This is the pressure wall of a small air cylinder. It joins the two end heads for good, and a piston slides inside it. Positions run from the tube's front end.

- Finished length: 62.5 mm between the heads' shoulders.
- Each head enters with a 38.16 mm spigot, 7.5 mm long. At the shoulder the spigot has a groove: 36.3 mm floor, 1.0 mm long, then a 45° wall up to the spigot.
- Outside each shoulder, the head rises by a 45° chamfer from 37.5 to 39.7 mm diameter.
- The piston's rubber cups suit a 38.1 mm bore and rub from 10.7 to 51.1 mm.
- Air pressure reaches 17.2 bar, and pushes each head outward with up to 1,960 N.
- Outside diameter: at most 45 mm.
- The outside is wiped with damp cloths and must not rust.
- 1,500 a year.

Rust and a thin pressure wall point to stainless 304. Tube bought drawn to its bore needs only cutting, facing, deburring and polishing for the cups.

The wall is 0.79 mm, which brings the outside flush with the heads at 39.7 mm. Hoop stress is 1.72 × 38.1 / (2 × 0.79) = 41 MPa.

The 38.1 mm bore is 0.06 mm smaller than the spigots. With the bore held to ±0.02 mm and the spigots to js7 (±0.0125 mm), at least 0.06 − 0.02 − 0.0125 = 0.0275 mm is left, so the press fit seals. It can't be trusted to hold 1,960 N alone. After pressing, each end is rolled 0.9 mm down into the head's groove, and hooks behind the 45° wall at its full thickness. The bore's edge is broken by only 0.2 mm, because a larger chamfer would thin that lip.

The roller throws up a ridge 0.2 mm high beside each seam. That makes 40.1 mm over all, inside the 45 mm limit.

The slope and the ridge use up about 0.5 mm of tube at each end. So the tube, drawn here as rolled, is cut to 62.5 + 2 × 0.5 = 63.5 mm. When it is pressed on, its ends stop on the heads' chamfers, 0.5 mm outside the shoulders, and rolling draws them in.

The part in FreeCAD (millimetres):

```python
"""Tube. Pressed onto both spigots; then each end is rolled down, at its full wall, into the head's groove."""

import math
import FreeCAD as App
import Part
from FreeCAD import Vector

INCH = 25.4
BORE = 3 / 2 * INCH
BODY_D = 25 / 16 * INCH
TUBE_L = 62.5
TUBE_WALL = (BODY_D - BORE) / 2
ROLL_DEPTH = 0.9
RIDGE_L, RIDGE_H = 1.0, 0.2  # thrown up by the roller beside each seam
ROLL_FLAT = 1.0  # floor of the heads' grooves; the wall that the lip hooks behind slopes at 45 degrees
MOUTH_BREAK = 0.2  # the bore's edge is only deburred, so the lip keeps its wall


def points(outline):
    """Points of a half section, from (place along the axis, diameter) pairs."""
    return [Vector(x, d / 2, 0) for x, d in outline]


def mirrored(outline, about=0.0):
    return [(2 * about - x, d) for x, d in reversed(outline)]


floor_d = BORE - 2 * ROLL_DEPTH
lip_l = ROLL_FLAT - TUBE_WALL * math.tan(math.radians(45 / 2))
ridge_x = lip_l + ROLL_DEPTH
end = [
    (ROLL_FLAT + ROLL_DEPTH, BORE),
    (ROLL_FLAT, floor_d),
    (MOUTH_BREAK, floor_d),
    (0, floor_d + 2 * MOUTH_BREAK),
    (0, floor_d + 2 * TUBE_WALL),
    (lip_l, floor_d + 2 * TUBE_WALL),
    (ridge_x, BODY_D),
]
near = points(end)
far = points(mirrored(end, TUBE_L / 2))

ridges = []
for x in (ridge_x, TUBE_L - ridge_x - RIDGE_L):
    ridge = Part.Arc(
        Vector(x, BODY_D / 2, 0),
        Vector(x + RIDGE_L / 2, BODY_D / 2 + RIDGE_H, 0),
        Vector(x + RIDGE_L, BODY_D / 2, 0),
    )
    ridges.append(ridge.toShape())

body = Part.makeLine(
    Vector(ridge_x + RIDGE_L, BODY_D / 2, 0),
    Vector(TUBE_L - ridge_x - RIDGE_L, BODY_D / 2, 0),
)
bore = Part.makeLine(far[-1], near[0])
outline = Part.Wire(
    Part.makePolygon(near).Edges
    + [ridges[0], body, ridges[1]]
    + Part.makePolygon(far).Edges
    + [bore]
)
tube = Part.Face(outline).revolve(Vector(0, 0, 0), Vector(1, 0, 0), 360)

result = tube
Part.show(result)
```
